A stove needs a door that holds a glass pane and seals a firebox opening 412 mm wide. The datum is the firebox's front face, on its centre line, 292 mm above the hearth. The pane is 434 x 249 x 5 mm with 2.5 mm tape, squeezed to 1.5 mm, on each face and a 1 mm steel frame behind it, flush with the door's back round the seat; it spans heights -105 to 144 mm, its top arched to 900 mm radius. A 12.7 mm rope seal, to be squeezed 10 to 30%, runs 245 mm left and right of centre, from -132 to 171.5 mm.

Two lugs have 8.2 mm holes 276 mm right and 17 mm forward, their tops at 64.5 and -100.5 mm; the door must lift off them. A 10 mm handle spindle passes through 230 mm left and 4 mm up, where a notch in the 5 mm front plate lets its latch in. The latch bears on the back of that plate, with two 1 mm shims and 0.3 mm of play between it and the door. A front cover takes four M4 screws at 228 mm left and right, heights -90 and 85 mm. The rope pushes back with some 440 N. Yearly need: 2,000.

An arched groove, a glass seat and hinge knuckles in one piece suit a sand casting in grey iron, which needs only a pattern at 2,000 a year. Without its knuckles and boss the door is 512 mm wide, 324.5 mm high at the crown and 19 mm thick.

The groove's floor lies 9.5 mm from the firebox, so the rope is squeezed by 3.2 mm, 25%. The glass seat is 2.5 mm larger than the pane all round, and the pane laps the window's edge by 8 mm at the bottom and 11 mm at the sides.

The mould parts 17 mm forward, on the hinge axis, where the outline is widest; the sides have 2 degrees of draft. The knuckles are 33 mm high and bored 8 mm for pressed-in pins, and they stand on machined 16 mm pads. A 16 mm boss round the spindle reaches 2.7 mm into the latch notch and is faced to locate the latch. Six tapped M4 holes round the seat hold the pane's clips.

CAD program (CadQuery, mm):

```python
"""Door."""

from math import radians, sqrt, tan
import cadquery as cq

PLATE = 5
ARCH_R = 900
DOOR = (256, -142.5, 182, 17)
WINDOW = (206, -97, 131, 6)
GLASS, ROPE = (217, -105, 144, 12), (245, -132, 171.5, 18)
DOOR_BACK = -3
FIELD_Y = -8
GROOVE_Y = -9.5
SEAT_Y = -17
DOOR_FRONT = -22
OVERLAY_FRONT = -34
DRAFT = 2
TAPE_EDGE = 2.5
OVERLAY_SCREWS = [(x, z) for x in (-228, 228) for z in (-90, 85)]
CLIP_XS, CLIP_OUT = (-150, 0, 150), 8
HINGE_X, HINGE_ZS, KNUCKLE_R, KNUCKLE_H, ARM_X, PAD_D, PAD_H = 276, (82.5, -82.5), 13, 33, 240, 16, 1.5
PIN_D = 8
LATCH_X = -230
LATCH_Z = 4
SPINDLE_BORE = 10.2
SHIM_T = 1
END_FLOAT = 0.3
BOSS_Y = PLATE - 2 * SHIM_T - END_FLOAT
CLEAR = 4.5


def arch(outline, inset=0):
    half, bottom, crown, corner = outline
    w, z0 = half - inset, bottom + inset
    z1 = crown - ARCH_R + sqrt((ARCH_R - inset) ** 2 - w**2)
    return (
        cq.Sketch()
        .segment((-w, z0), (w, z0))
        .segment((w, z1))
        .arc((0, crown - inset), (-w, z1))
        .close()
        .assemble()
        .vertices()
        .fillet(corner - inset)
    )


def raised(outline, inset, y0, y1, taper):
    """Extrudes an arched outline from y0 to y1, narrowing by the taper."""
    way = 1 if y1 > y0 else -1
    plane = cq.Plane(origin=(0, y0, 0), xDir=(-way, 0, 0), normal=(0, way, 0))
    return cq.Workplane(plane).placeSketch(arch(outline, inset)).extrude(abs(y1 - y0), taper=taper)


def floor_at(body, y):
    """The flat face of the body at height y."""
    return body.faces("|Y").filter(lambda f: abs(f.Center().y - y) < 0.1)


def clip_places():
    """The six glass clips: x and height of the screw."""
    r = ARCH_R + CLIP_OUT
    return [(x, GLASS[1] - CLIP_OUT) for x in CLIP_XS] + [
        (x, round(GLASS[2] - ARCH_R + sqrt(r * r - x * x), 1)) for x in CLIP_XS
    ]


def hinge_knuckle(z):
    lug = (
        cq.Workplane("XZ", origin=((ARM_X + HINGE_X) / 2 + KNUCKLE_R, SEAT_Y, z))
        .rect(HINGE_X + 2 * KNUCKLE_R - ARM_X, KNUCKLE_H)
        .extrude(KNUCKLE_R, both=True, taper=DRAFT)
    )
    arm_y = SEAT_Y - KNUCKLE_R + 1
    profile = (
        cq.Workplane("XY", origin=(0, 0, z))
        .moveTo(ARM_X, arm_y)
        .lineTo(HINGE_X - sqrt(KNUCKLE_R**2 - (arm_y - SEAT_Y) ** 2), arm_y)
        .threePointArc(
            (HINGE_X + KNUCKLE_R, SEAT_Y),
            (HINGE_X - sqrt(KNUCKLE_R**2 - (FIELD_Y - SEAT_Y) ** 2), FIELD_Y),
        )
        .lineTo(DOOR[0] - 2, FIELD_Y)
        .lineTo(DOOR[0] - 2, SEAT_Y)
        .lineTo(ARM_X, SEAT_Y)
        .close()
        .extrude(KNUCKLE_H, both=True)
    )
    return lug.intersect(profile)


def door_casting():
    """The door before it is drilled; it parts at SEAT_Y."""
    door = raised(DOOR, 0, SEAT_Y, DOOR_BACK, DRAFT)
    door = door.union(raised(DOOR, 0, SEAT_Y, DOOR_FRONT, 45))
    door = door.cut(raised(ROPE, -6.5, GROOVE_Y, 0, -DRAFT))  # rope groove
    door = door.union(raised(ROPE, 6.5, GROOVE_Y, DOOR_BACK, DRAFT))
    door = floor_at(door, GROOVE_Y).edges().fillet(4)
    door = door.cut(raised(ROPE, 10.7, FIELD_Y, 0, -DRAFT))
    door = door.cut(raised(GLASS, -TAPE_EDGE, SEAT_Y, 0, -DRAFT))  # glass seat
    door = door.cut(raised(WINDOW, 0, SEAT_Y, OVERLAY_FRONT, -3 * DRAFT))
    for y in (FIELD_Y, SEAT_Y):
        door = door.newObject(floor_at(door, y).val().outerWire().Edges()).fillet(2)
    boss = (
        cq.Workplane("ZX", origin=(LATCH_X, FIELD_Y, LATCH_Z))
        .circle(16 / 2)
        .extrude(BOSS_Y - FIELD_Y, taper=DRAFT)
    )
    door = door.union(boss)
    for z in HINGE_ZS:
        pad = (
            cq.Workplane("XY", origin=(HINGE_X, SEAT_Y, z))
            .circle(PAD_D / 2)
            .extrude(-(KNUCKLE_H / 2 + PAD_H))  # stands on the lug
        )
        door = door.union(hinge_knuckle(z)).union(pad)
    return door


through_holes = (
    cq.Workplane("XZ")
    .moveTo(LATCH_X, LATCH_Z)
    .circle(SPINDLE_BORE / 2)
    .pushPoints(OVERLAY_SCREWS)
    .circle(CLEAR / 2)
    .extrude(-DOOR_FRONT, both=True)
)
door = door_casting().cut(through_holes)

# M4, with the drill point of the tapping hole
clip_hole = (
    cq.Workplane("XY")
    .polyline(
        [
            (0, FIELD_Y),
            (2, FIELD_Y),
            (2, FIELD_Y - 8),
            (3.3 / 2, FIELD_Y - 8),
            (3.3 / 2, FIELD_Y - 10.5),
            (0, FIELD_Y - 10.5 - 3.3 / 2 / tan(radians(59))),
        ]
    )
    .close()
    .revolve(360, (0, 0, 0), (0, 1, 0))
)
for x, z in clip_places():
    door = door.cut(clip_hole.translate((x, 0, z)))

pin = (
    cq.Workplane("XY", origin=(HINGE_X, SEAT_Y, 0))
    .circle(PIN_D / 2)
    .extrude(2 * HINGE_ZS[0], both=True)
)

result = door.cut(pin)
```
